This cap closes a sprayer valve's tower and guides its stem. Heights are from the flange on which the cap's rim stops.

The tower has a male M20 x 1.5 thread and ends at 10.9 mm, with a 14.5 mm bore. A 14.5 x 2 O-ring lies on its end face. The stem's rod, 6 to 6.2 mm across, slides 8.9 mm through a 6 x 1.8 O-ring. Above the rod is an 8 mm collar, whose underside comes down to 17.8 mm when the valve shuts.

A spring 13.4 mm across pushes up with 62 N through a loose washer, 13.6 mm across and 0.9 mm thick, with its lower face at 12.9 mm. The washer also retains the stem's O-ring.

A lock's two feet stand on top at 19.6 mm with up to 44 N, 4.5 to 6.2 mm either side of the stem's axis. They must drop past the top when moved 9 mm forward of that axis.

Pressure is 6.9 bar, proof 13.8. Users remove the cap with a spanner. 300,000 a year, outdoors.

Up to the stem's guide, the inner diameters step down: 18.3 mm for thread and face seal, 13.9 for the washer, 8.9 for the stem's O-ring, 6.35 for the guide. One core can therefore form them in a PP moulding. The M20 thread is chased afterwards.

The ceiling stands 1.55 mm above the tower, so the 2 mm cord is squeezed 22%, with the rim as the stop. The stem's O-ring has a pocket 2.2 mm high and is squeezed by about 0.4 mm.

The drum is 25.4 mm across, which leaves at least 2.5 mm of wall outside the thread. On it stands a hexagon, 16.9 mm across flats at its foot and 5 mm high, for the spanner. Its corners are rounded and chamfered, and reach 9.6 mm from the axis; at the feet's width that leaves them room to drop. A 17 mm spanner's jaws may be only 17.05 mm apart, so they clear the hexagon by at least 0.15 mm; one of 17.2 mm could be 0.15 mm too wide for them.

An 8.6 mm sink, 2.4 mm deep, takes the stem's collar and still leaves flat ground for both feet.

The part in FreeCAD (millimetres):

```python
"""Cap."""

import FreeCAD as App
import Part
from FreeCAD import Vector
from math import cos, radians, sin, tan

DRAFT = 0.6
PLAY = 0.3  # running fits and threads, on the diameter or width
PITCH = 1.5
THREAD_DEPTH = 0.85
THREAD_CREST = 0.25
RUN_OUT = 1.5 * PITCH  # the thread ends so far below the ceiling; it is chased after moulding, in place of an unscrewing core
TOWER_D = 19.8
TOWER_H = 10.9
CAP_D, CAP_H, CAP_EDGE, HEX_AF, HEX_H, HEX_CHAMFER = 25.4, 14.6, 0.5, 16.9, 5, 20  # for a 17 mm spanner
HEX_TURN = 39  # where the corners stand when it is tight
CAP_SEAL_GAP, CAP_SEAL_BORE = 1.55, 18.3  # grips its O-ring lightly
GLAND_D, GLAND_T, GLAND_Z = 13.6, 0.9, 12.9
POCKET_D, POCKET_H, GUIDE_D = 8.9, 2.2, 6.35  # for the stem O-ring and the stem
SINK_H = 2.4
LEAD_IN = 0.4  # on each edge that a ring is pushed past
STEM_D = 8
CEILING_Z = TOWER_H + CAP_SEAL_GAP


def taper(length):
    return length * tan(radians(DRAFT))


def profile(points):
    """A closed wire in the XZ plane from (x, z)."""
    return Part.makePolygon([Vector(x, 0, z) for x, z in points + points[:1]])


def turned(points):
    """A solid of revolution about Z from (r, z)."""
    return Part.Face(profile(points)).revolve(Vector(0, 0, 0), Vector(0, 0, 1), 360)


def thread_turn(tip_r, tip_w, rise):
    """One right-hand turn of a V groove, whose flat tip lies at tip_r and whose mouth lies further out by the rise, or further in if that is negative."""
    mouth = tip_w / 2 + abs(rise) * tan(radians(30))
    section = profile([(tip_r + rise, -mouth), (tip_r + rise, mouth), (tip_r, tip_w / 2), (tip_r, -tip_w / 2)])
    helix = Part.Wire(Part.makeHelix(PITCH, PITCH, tip_r))
    groove = helix.makePipeShell([section], True, True)
    return groove.rotated(Vector(0, 0, 0), Vector(0, 0, 1), 40)


def nut_grooves(d, depth):
    """The turns of a female thread that takes a male one of diameter d, in a hole of that depth."""
    end = depth - RUN_OUT
    groove = thread_turn((d + PLAY) / 2, THREAD_CREST, -THREAD_DEPTH - 0.12)
    groove = groove.rotated(Vector(0, 0, 0), Vector(0, 0, 1), 360 * (end / PITCH - 0.25))
    return [groove.translated(Vector(0, 0, end - turn * PITCH)) for turn in range(1, int(end / PITCH) + 3)]


def cap_bore():
    """The thread's core hole, seat of the cap O-ring, step for the gland ring, pocket of the stem O-ring, and the stem's guide."""
    step, top = GLAND_Z + GLAND_T, CAP_H + HEX_H - SINK_H
    bores = [(CAP_SEAL_BORE, 0, CEILING_Z), (GLAND_D + PLAY, CEILING_Z, step), (POCKET_D, step, step + POCKET_H), (GUIDE_D, step + POCKET_H, top)]
    bore = turned([(0, 0), *[p for d, z0, z1 in bores for p in ((d / 2 + taper(z1 - z0), z0), (d / 2, z1))], (0, top)])
    for d, z, lead in ((CAP_SEAL_BORE, 0, 1), (POCKET_D, step, LEAD_IN)):
        cone = Part.makeCone(d / 2 + lead, d / 2 - lead, 2 * lead, Vector(0, 0, z))
        bore = bore.fuse(cone)
    return bore.removeSplitter()


def hexagon(inset, z):
    """The outline of the hexagon at height z, with rounded corners, drawn in by the inset."""
    rounding = 0.8
    centre_r = (HEX_AF / 2 - rounding) / cos(radians(30))
    arcs = []
    for i in range(6):
        angle = HEX_TURN + 60 * i
        centre = Vector(centre_r * cos(radians(angle)), centre_r * sin(radians(angle)), z)
        arcs.append(Part.makeCircle(rounding - inset, centre, Vector(0, 0, 1), angle - 30, angle + 30))
    edges = []
    for arc, following in zip(arcs, arcs[1:] + arcs[:1]):
        edges += [arc, Part.makeLine(arc.Vertexes[-1].Point, following.Vertexes[0].Point)]
    return Part.Wire(edges)


def cap_outside():
    top, corner = CAP_H + HEX_H, CAP_D / 2 - HEX_AF / 2
    drum = Part.makeCone(CAP_D / 2, CAP_D / 2 - taper(CAP_H), CAP_H)
    drum = drum.makeFillet(CAP_EDGE, [e for e in drum.Edges if isinstance(e.Curve, Part.Circle)])
    sink_r = STEM_D / 2 + PLAY
    outside = Part.makeLoft([hexagon(0, CAP_H), hexagon(taper(HEX_H), top)], True, True)
    outside = outside.cut(turned([(HEX_AF / 2, top), (CAP_D / 2, top), (CAP_D / 2, top - corner * tan(radians(HEX_CHAMFER)))]))
    outside = outside.fuse(drum)
    outside = outside.cut(Part.makeCone(sink_r - taper(SINK_H), sink_r, SINK_H, Vector(0, 0, top - SINK_H)))
    return outside.removeSplitter()


cap = cap_outside().cut(cap_bore())
for groove in nut_grooves(TOWER_D, CEILING_Z):
    cap = cap.cut(groove)

result = cap.removeSplitter()
Part.show(result)
```
